Folded steel covers bridge the gap between two busbar housings above and below, and dust or dripping water could creep in between cover and housing; a strip at each housing's end in each cover has to stop that, four to a joint and 16,000 a year. The housing's 1 mm sheet lies on the cover's inner face. The two meet face to face: the covers are screwed on from above and below, with M5 screws 20 mm behind the housing's edge, and the next housing is lifted over the lower cover and set down, since its 3.5 mm high screw heads drop into holes there. The strip must yield without keeping cover and housing apart. Side cheeks leave 128 mm across the run, and a groove 6 mm wide and 1.5 mm deep runs down the cover's middle. From 3 to 10 mm in front of the housing's edge, narrow horns of the joint's insulators stand 1.5 mm off the cover and may rest on the strip. The joined run must reach IP52 with the housing at up to 55 °C.

Something that seals at a sheet edge and lets the cover close on the housing has to be very soft, so I use self-adhesive EPDM foam. A plain flat outline needs only a steel-rule die, which is cheap enough for 16,000 a year.

The strip is 128 mm long and fills the width between the cheeks. It is 2 mm thick, twice the sheet, so in front of the housing's edge, where the sheet doesn't hold it down, the foam rises past the sheet. The sheet also covers 1 mm of the strip's width. The foam gives at most 15 kPa at 40% squeeze, so to squeeze it that far takes at most 0.015 x 128 x 1 = 2 N. The cover's screws then press this 1 mm nearly flat, which takes many times more but is little for M5 screws. What is left of it, some 0.3 mm, keeps the sheet slightly off the cover at the edge. To bend the sheet by that over the 20 mm to the screws takes about 3 x 210,000 x (128 x 1³ / 12) x 0.3 / 20³ = 250 N, which two M5 screws give easily, so cover and housing still meet at the screws.

The insulators' horns have 1.5 mm over the cover and press the foam down by 0.5 mm when the joint is level. The width of 14 mm allows for that: 1 mm is caught under the housing's sheet, the next 10 mm reach to the far side of the horns, and 3 mm lie beyond, so no horn stands on the strip's rim. The foam bridges the cover's groove without filling it, so IP52 is to be tested.

CAD program (CadQuery, mm):

```python
"""Cover seal. Across a cover, against the end of a housing."""

import cadquery as cq

HALF_W = 75
COVER_Y = HALF_W + 1
CHEEK_RIM = 12
COVER_SEAL_W = 14
COVER_SEAL_T = 2

result = (
    cq.Workplane("XY")
    .rect(COVER_SEAL_W, 2 * (COVER_Y - CHEEK_RIM))
    .extrude(COVER_SEAL_T)
    .edges("|Z")
    .fillet(1)
)
```
